- Needed: 2,000 a year, to guide the sliding sleeve of a vacuum capacitor in its copper end plate.
- Datum: the floor of the plate's recess, z = 0, up positive.
- Plate: seat 21 H7 down to z = -11, then a 20 mm bore to z = -54. It has been through a furnace and is soft.
- Sleeve: stainless, 15.97 js7, 20 mm of travel; it always fills the bore from z = -54 to -0.5.
- The sleeve carries electrodes that reach 27 mm below z = -54. There they may move 0.1 mm sideways at most.
- A nut flange of 20 mm diameter comes down with the sleeve and must stop at z = 1.5. Two 2.5 mm holes through it, 13.2 mm apart, let air pass when it is down.
- A cap with a 27 JS7 bore, 5.5 mm deep, stands on the plate and is located by this part. Up to 0.5 N·m passes from cap to plate.
- Air must pass from end to end as the bellows below changes length.
- 0 to 125 °C, greased.

Side play at the electrodes depends on guide length. The bush runs the full 54 mm of the plate's bore and bears on the lowest 37 mm. With the bore at 16 JS7, and so a largest play of 0.048 mm, the electrode's end moves 0.048 / 37 × 45.5 = 0.06 mm.

Phosphor bronze runs well on stainless steel. The bush is turned from bar and pressed in after the furnace work, so it keeps its hardness and bore.

Only a band 9.5 mm long is tight, at 21.05 js7; the rest is 19.8 mm and clears the plate. Pressing squeezes the bore behind the band, so the upper 17 mm is relieved to 16.5 mm.

The head is 27.05 js7 and 5 mm high, and the cap presses onto it. Both tight fits carry the torque without screws. Inside the head, a 21 mm recess leaves a 1.5 mm floor as the nut's stop.

A broached groove, 2 mm wide and 0.6 mm deep in the 16 mm bore, lets the air through.

The model, in CadQuery:

```python
"""Guide bush."""

import cadquery as cq

RING_PROUD = 11.5
RING_DEPTH = 12
LEDGE_T = 1
EDGE = 0.3
FOLD_H = 4.5  # part of the plate's height
LEDGE_Z = RING_PROUD + FOLD_H
PLATE_H = LEDGE_Z + LEDGE_T
LEAD_IN = 1
BOSS_H = 49
SEAT_D = 21
BUSH_D, BUSH_BORE, BUSH_RELIEF_D, BUSH_RELIEF_L = 19.8, 16, 16.5, 17
BUSH_L = PLATE_H + BOSS_H - RING_DEPTH
BAND_L, TIGHT = 9.5, 0.05
SPIGOT_D = 27
BUSH_HEAD_H, BUSH_HEAD_BORE, BUSH_FLANGE_T = 5, 21, 1.5
BAND_D, BUSH_HEAD_D = SEAT_D + TIGHT, SPIGOT_D + TIGHT
VENT_W, VENT_DEPTH = 2, 0.6

profile = [
    # outside, from the foot up
    (BUSH_BORE / 2 + EDGE, -BUSH_L),
    (BUSH_D / 2 - EDGE, -BUSH_L),
    (BUSH_D / 2, -BUSH_L + EDGE),
    (BUSH_D / 2, -BAND_L - LEAD_IN),
    (BAND_D / 2, -BAND_L),
    (BAND_D / 2, 0),
    (BUSH_HEAD_D / 2, 0),
    (BUSH_HEAD_D / 2, BUSH_HEAD_H - EDGE),
    (BUSH_HEAD_D / 2 - EDGE, BUSH_HEAD_H),
    # bore, from the head down
    (BUSH_HEAD_BORE / 2, BUSH_HEAD_H),
    (BUSH_HEAD_BORE / 2, BUSH_FLANGE_T),
    (BUSH_RELIEF_D / 2, BUSH_FLANGE_T),
    (BUSH_RELIEF_D / 2, -BUSH_RELIEF_L),
    (BUSH_BORE / 2, -BUSH_RELIEF_L),
    (BUSH_BORE / 2, -BUSH_L + EDGE),
]
bush = cq.Workplane("XZ").polyline(profile).close().revolve(360, (0, 0), (0, 1))

# groove through which the bellows breathes
vent = cq.Workplane("XY", origin=(0, 0, -BUSH_L)).box(
    BUSH_BORE / 2 + VENT_DEPTH, VENT_W, 2 * BUSH_L, centered=(False, True, False)
)

result = bush.cut(vent)
```
